The upper half of a toy car's dry shock absorber hangs on a screw with a 4 mm shoulder, 6 mm long, and must rock 16° to any side on it. All distances run from that screw's centre along the shock. The spring, 13 mm outside with 1.2 mm wire, seats at 10.5 mm and pushes with 20 to 34 N. A guide ring is glued in at 37 mm, with a spigot 6.6 mm across and 5 mm long. Through it slides a rod whose head is 5 mm across and 1.5 mm thick. The head strokes 14 mm from the spigot and then meets a rubber buffer, 5 mm across and 5 mm long, which must stay put. The shock should look like gold-coloured metal. At four a car, 200,000 are needed yearly.

Eye, spring seat and guide barrel make one ABS moulding, which takes a metallised gold film. The mould splits along the axis, and one side core forms the bore. The bore is masked from the film, since the glue needs bare plastic.

The eye's hole is 4.2 mm at its waist and flares by 18° to both faces. It is 4.5 mm wide on a 6 mm shoulder, so it can rock without binding.

The spring leaves 10.6 mm inside. The barrel is 9.6 mm across, 0.5 mm clear all round, with a thicker collar at the seat to centre the coil. Spigot, head, stroke and buffer add up to 5 + 1.5 + 14 + 5 = 25.5 mm of bore. It is 5.2 mm wide for the head, and narrows to 4.9 mm at the bottom to grip the buffer. The neck, at least 5.2 x 3.6 mm, sees under 2 MPa from 34 N.

The model, in FreeCAD:

```python
"""Shock body."""

import FreeCAD as App
import Part
from FreeCAD import Vector
from math import radians, tan

RIB_DRAFT = 0.6
RUNNING = 0.2
DOWN = Vector(0, 0, -1)
BUMP = 14
SEAT_Z = 10.5
SEAT_R = 7.5
BARREL_L = 37
SHOCK_EYE_D = 9.4
ROD_HEAD = (5, 1.5)
GLAND_L = 5
GLAND_D = 6.6
BUFFER_L = 5
BORE_L = GLAND_L + ROD_HEAD[1] + BUMP + BUFFER_L
SPRING_D = 13
SPRING_WIRE = 1.2
EYE_HALF, EYE_WAIST, EYE_TILT = 2.25, 4.2, 18


def hole(body, at, way, d, depth, draft=0):
    """Cuts a round hole from its mouth; d holds at its far end."""
    if draft:
        tool = Part.makeCone(d / 2 + depth * tan(radians(draft)), d / 2, depth, at, way)
    else:
        tool = Part.makeCylinder(d / 2, depth, at, way)
    return body.cut(tool)


def turned(profile):
    """An (r, z) profile revolved about the z axis."""
    points = [Vector(r, 0, z) for r, z in profile]
    face = Part.Face(Part.makePolygon(points + points[:1]))
    return face.revolve(Vector(0, 0, 0), Vector(0, 0, 1), 360)


def loose_eye(body, d):
    """An eye along y whose waisted hole lets it rock on a shoulder screw."""
    mouth = EYE_WAIST / 2 + EYE_HALF * tan(radians(EYE_TILT))
    eye = turned([(0, -EYE_HALF), (mouth + 0.1, -EYE_HALF), (d / 2 - 0.3, -1.85), (d / 2, 0), (d / 2 - 0.3, 1.85), (mouth + 0.1, EYE_HALF), (0, EYE_HALF)])
    waist = turned([(0, -EYE_HALF), (mouth, -EYE_HALF), (EYE_WAIST / 2, 0), (mouth, EYE_HALF), (0, EYE_HALF)])
    eye.rotate(Vector(0, 0, 0), Vector(1, 0, 0), 90)
    waist.rotate(Vector(0, 0, 0), Vector(1, 0, 0), 90)
    return body.fuse(eye).cut(waist)


def shock_end(length, r):
    """An eye with its neck, spring seat and spigot along z."""
    outline = [(-2.6, 2), (2.6, 2), (3.4, SEAT_Z - 1.5), (-3.4, SEAT_Z - 1.5)]
    points = [Vector(x, -1.8, z) for x, z in outline]
    neck = Part.Face(Part.makePolygon(points + points[:1])).extrude(Vector(0, 3.6, 0))
    body = loose_eye(neck, SHOCK_EYE_D)
    seat_r = SPRING_D / 2 - SPRING_WIRE
    seat = turned([(0, SEAT_Z - 2.9), (SEAT_R, SEAT_Z - 2.2), (SEAT_R, SEAT_Z - 0.15), (seat_r, SEAT_Z), (seat_r - 0.25, SEAT_Z), (seat_r - 0.25, SEAT_Z + 4),
                   (r, SEAT_Z + 4.8), (r, length - 0.2), (GLAND_D / 2 + 0.4, length), (0, length)])
    rim = [e for e in seat.Edges if isinstance(e.Curve, Part.Circle) and abs(e.Curve.Radius - SEAT_R) < 1e-6]
    seat = seat.makeFillet(0.6, rim)
    return body.fuse(seat).removeSplitter()


part = shock_end(BARREL_L, 4.8)
top = Vector(0, 0, BARREL_L)
part = hole(part, top, DOWN, ROD_HEAD[0] + RUNNING, BORE_L - BUFFER_L / 2, RIB_DRAFT)
part = hole(part, top, DOWN, ROD_HEAD[0] - 0.1, BORE_L)  # grips the buffer
part = hole(part, top, DOWN, GLAND_D + 0.04, GLAND_L + 0.2, RIB_DRAFT)

result = part.removeSplitter()
Part.show(result)
```
